We need the piece that holds the fixed outer tube of a lifting column upright on its base. Datum: the column's axis on the base's flat top.

- Tube: 70 mm square outside, corner radius 1.5, foot at 6 mm height.
- A bearing seat stands inside the tube, also at 6 mm. Its 29.95 mm spigot passes down into the base.
- Four M4 screws come up from the base into the seat at x ±10, y ±22.
- A 4 mm dowel rises at (0, -25). A sensor with an 8 mm nut hangs below the seat at (0, 24).
- Loose threaded blocks inside the tube take M4 countersunk screws from the front and back, at x ±20, height 21.5. They must grip the tube's wall.

The base is 80 mm wide, and a motor may come within 43.8 mm of the axis on +x. The tube brings down 7.4 N m of overturning moment. Indoor use, 200 a year.

The tube must stand square and be gripped without play, so the socket is a stiff open box. I mill it from 6061-T6 and anodise it black; 200 a year doesn't repay a casting die.

It is 80 mm square, which matches the base and stays 3.8 mm clear of the motor, and 28 mm tall. The pocket is 70.2 mm square and 22 mm deep over a 6 mm floor. Taken over that depth, 7.4 N m is about 340 N at each end, which the walls, 4.9 mm thick and 3.5 mm at the corner holes, carry easily.

A cutter leaves 4.1 mm corners in the pocket, and the tube's sharper corners would foul them. Four 6 mm holes drilled at the corners clear them.

The side holes, 6.5 mm below the rim, are countersunk, so the screw heads sit flush while the blocks pull the tube against the wall. The floor has a 30 mm bore for the spigot, a loose 4.1 mm dowel hole and a 13 mm hole for the sensor's nut. Two windows of 14 x 45 mm lighten it.

The part in CadQuery (millimetres):

```python
"""Socket."""

import cadquery as cq

EDGE = 0.5  # chamfer of outer edges and lead-ins
SMALL_EDGE = 0.3
SLIP = 0.2  # play across a plug in its tube, and a tube in its socket
CLEARANCE = {3: 3.4, 4: 4.5, 5: 5.5}
SUNK_HEAD = {3: 6.72, 4: 8.96}  # ISO 10642
DOWEL_HOLE = 4.1
BASE_W = 80
BASE_H = 26
BASE_R = 3
TUBE_W = (70, 60, 50, 40)
STEP = 17  # from one tube's foot to the next
FOOT_Z = tuple(32 + k * STEP for k in range(4))  # the tubes' feet; like SOCKET_SCREW_Z, heights above the base's underside
SOCKET_H, SOCKET_SCREW_PITCH, SOCKET_SCREW_Z = 28, 40, 47.5
SOCKET_POCKET = (TUBE_W[0] + SLIP, 4.1)  # width, corner radius
RELIEF_D, RELIEF_PITCH = 6, 67  # drilled corners, which take those of the tube
SOCKET_FLOOR = FOOT_Z[0] - BASE_H
SPIGOT_D = 30
SEAT_SCREW_PITCH = (20, 44)
WINDOW, WINDOW_PITCH, WINDOW_R = (14, 45), 46, 4.5  # lightening
DOWEL_AT, SENSOR_AT = (0, -25), (0, 24)  # from the column's axis
SENSOR_WAY = 13


def windows():
    return (
        cq.Workplane("XY")
        .rarray(WINDOW_PITCH, 1, 2, 1)
        .rect(*WINDOW)
        .extrude(SOCKET_FLOOR)
        .edges("|Z")
        .fillet(WINDOW_R)
    )


pocket = (
    cq.Workplane("XY", origin=(0, 0, SOCKET_FLOOR))
    .rect(SOCKET_POCKET[0], SOCKET_POCKET[0])
    .extrude(SOCKET_H)
    .edges("|Z")
    .fillet(SOCKET_POCKET[1])
)

socket = (
    cq.Workplane("XY")
    .rect(BASE_W, BASE_W)
    .extrude(SOCKET_H)
    .edges("|Z")
    .fillet(BASE_R)
    .faces("<Z or >Z")
    .edges()
    .chamfer(EDGE)
    .cut(pocket)
    .faces(">Z")
    .wires(cq.selectors.LengthNthSelector(0))
    .edges()
    .chamfer(SMALL_EDGE)
)

socket = (
    socket.copyWorkplane(cq.Workplane("XY", origin=(0, 0, SOCKET_H)))
    .rarray(RELIEF_PITCH, RELIEF_PITCH, 2, 2)
    .hole(RELIEF_D)
    .cut(windows())
    .pushPoints([(0, 0)])
    .hole(SPIGOT_D)
    .edges("%CIRCLE")
    .edges(cq.selectors.RadiusNthSelector(-1))
    .edges(">Z")
    .chamfer(EDGE)
    .rarray(*SEAT_SCREW_PITCH, 2, 2)
    .hole(CLEARANCE[4])
    .pushPoints([DOWEL_AT])
    .hole(DOWEL_HOLE)
    .pushPoints([SENSOR_AT])
    .hole(SENSOR_WAY)
)

for side in (-1, 1):
    face = cq.Plane((0, side * BASE_W / 2, SOCKET_SCREW_Z - BASE_H), (1, 0, 0), (0, side, 0))
    socket = (
        socket.copyWorkplane(cq.Workplane(face))
        .rarray(SOCKET_SCREW_PITCH, 1, 2, 1)
        .cskHole(CLEARANCE[4], SUNK_HEAD[4], 90, depth=6)
    )

result = socket
```
